The air of two ejectors, about 280 L/min, leaves a housing's end face through porous sleeves 13.5 mm wide and 26 mm long, 22 mm apart, and then through one porous block of 35.5 x 13.5 mm, 20 mm thick; this part holds them all and leads the air to the outside. It must also keep the ejectors' collars, 16.4 mm across and flush with that face, from sliding out. From the middle between the ejectors, M3 threads lie in the face at 21.5 mm across and 6.5 mm up and down, the deck is 11 mm below, and the cover's inner wall stands 48.8 mm away with seven upright slots of 3.2 x 14 mm at 5 mm pitch; 1,500 are needed a year.

A hollow shape with a grille in its end suits an open-and-shut mould. PBT-GF30 stays stiff under the four screws that clamp the collars.

The duct is a flattened tube that follows both sleeves, with 1.6 mm walls and 0.5° of draft. Inside it starts 14.4 mm wide and narrows to 13.6 mm, just enough for the block. It is 47.6 mm long: 26 for the sleeves, 20 for the block and 1.6 for the end wall. That leaves about 1 mm to the cover, so little exhaust strays inside.

Seven slots of 2.6 x 9 mm line up with the cover's slots. They give about 154 mm², or 30 m/s at 280 L/min. The fixing plate is 52 x 20.4 x 2.5 mm and clears the deck by 0.8 mm.

The part in build123d (millimetres):

```python
"""Exhaust cap. Clamps the diffusers' collars, holds the silencers and ends in the grille."""

from build123d import *

DOWN = (Align.CENTER, Align.CENTER, Align.MAX)


def both(*spots):
    """Each spot and its mirror images about the X and Y axes."""
    return sorted({(sx * x, sy * y) for x, y in spots for sx in (-1, 1) for sy in (-1, 1)})


CLEAR_M3 = 3.4
EJECTOR_Y = 11
END_SCREW_Y = 21.5
END_SCREW_UP = 6.5
CAP_SCREWS = both((END_SCREW_Y, END_SCREW_UP))  # across and up from the middle of the end face
SLEEVE_L = 26
BLOCK_T = 20
CAP_WALL, CAP_IN_R, CAP_DRAFT = 1.6, 7.2, 0.5
CAP_PLATE_T, CAP_PLATE_W, CAP_PLATE_H = 2.5, 52, 20.4  # 0.8 clear of the deck
CAP_L = SLEEVE_L + BLOCK_T + CAP_WALL
GRILLE_W, GRILLE_L, GRILLE_PITCH, GRILLE_N = 2.6, 9, 5, 7


def sink(d, depth):
    Cylinder(d / 2, depth, align=DOWN, mode=Mode.SUBTRACT)


def stadium(radius):
    with BuildSketch() as outline:
        SlotCenterToCenter(2 * EJECTOR_Y, 2 * radius)
    return outline.sketch


with BuildPart() as cap:
    with BuildSketch():
        RectangleRounded(CAP_PLATE_W, CAP_PLATE_H, 2)
    extrude(amount=CAP_PLATE_T)
    extrude(stadium(CAP_IN_R + CAP_WALL), CAP_L, taper=CAP_DRAFT)
    fillet(cap.edges().group_by(Axis.Z)[-1], 1)
    extrude(stadium(CAP_IN_R), CAP_L - CAP_WALL, taper=CAP_DRAFT, mode=Mode.SUBTRACT)
    with BuildSketch(Plane.XY.offset(CAP_L)):
        with GridLocations(GRILLE_PITCH, 0, GRILLE_N, 1):
            SlotOverall(GRILLE_L, GRILLE_W, rotation=90)
    extrude(amount=-CAP_WALL, mode=Mode.SUBTRACT)
    with Locations((0, 0, CAP_PLATE_T)):
        with Locations(*CAP_SCREWS):
            sink(CLEAR_M3, CAP_PLATE_T)

result = cap.part
```
